- Carries the magnetic flux and the cage of a six-pole, 50 Hz motor: 7.5 kW at 965 rpm, 74 Nm in either direction.
- Stator around it: bore 180 mm, 180 mm long, 36 slots. Air gap 0.4 mm a side.
- Shaft: a plain ground seat of 55.05 mm, 180 mm long, pressed in after the cage is made.
- Cage: aluminium, die-cast through this part under pressure. Its bars need about 6,200 mm2 of section together for the rated slip of 3.5%. The end rings lie flat on both ends, between radii of 50 and 89 mm.
- The motor starts under load, and torque ripple from the stator's slots should be low.
- It runs without pause in a closed, warm motor.
- One a motor, 3,000 motors a year.

The flux alternates, most of all at starting, so a solid core would heat up with eddy currents. The core is a stack of 360 sheets of 0.5 mm electrical steel, stamped, interlocked and ground. The outside is 179.2 mm, for the 0.4 mm gap.

It has 44 slots of about 142 mm2, together 6,250 mm2 for the cage. They are 32.6 mm deep and narrow from about 6.2 to 2.5 mm toward the shaft. At starting, the current crowds into the outer part of such deep bars, which raises their resistance and with it the starting torque. 

A 1 mm bridge closes each slot on the outside; through an open slot the molten aluminium would run out. The stack is twisted by 10 degrees over its length. That is one stator slot pitch, 360/36, so each bar passes a stator slot gradually and the ripple evens out.

The 55 mm bore grips the shaft by 0.05 mm.

The model, in CadQuery:

```python
"""Rotor core."""

import cadquery as cq

STATOR_BORE = 180
STACK_L = 180
AIR_GAP = 0.4
BARS = 44
BAR = [(1.2, 56), (3.3, 88.6)]
SKEW = 10
ROTOR_BORE = 55
ROTOR_D = STATOR_BORE - 2 * AIR_GAP


def mirrored(points, radii):
    """A section that is alike left and right, from its right side upward, with a radius at each point."""
    outline = points + [(-x, z) for x, z in points[::-1]]
    lower, upper = radii
    return (
        cq.Sketch()
        .polygon(outline + outline[:1])
        .vertices("<Y")
        .fillet(lower)
        .reset()
        .vertices(">Y")
        .fillet(upper)
        .reset()
    )


def ring(bore, outside, width):
    return cq.Workplane("XY").circle(outside / 2).circle(bore / 2).extrude(width)


def rotor_bars():
    bar = (
        cq.Workplane("XY")
        .placeSketch(mirrored(BAR, [1, 3]))
        .twistExtrude(STACK_L, SKEW, combine=False)
        .val()
    )
    return cq.Workplane("XY").polarArray(0, 0, 360, BARS).eachpoint(lambda loc: bar.moved(loc))


stock = 0

core = ring(ROTOR_BORE - 2 * stock, ROTOR_D + 2 * stock, STACK_L).cut(rotor_bars())

result = core
```
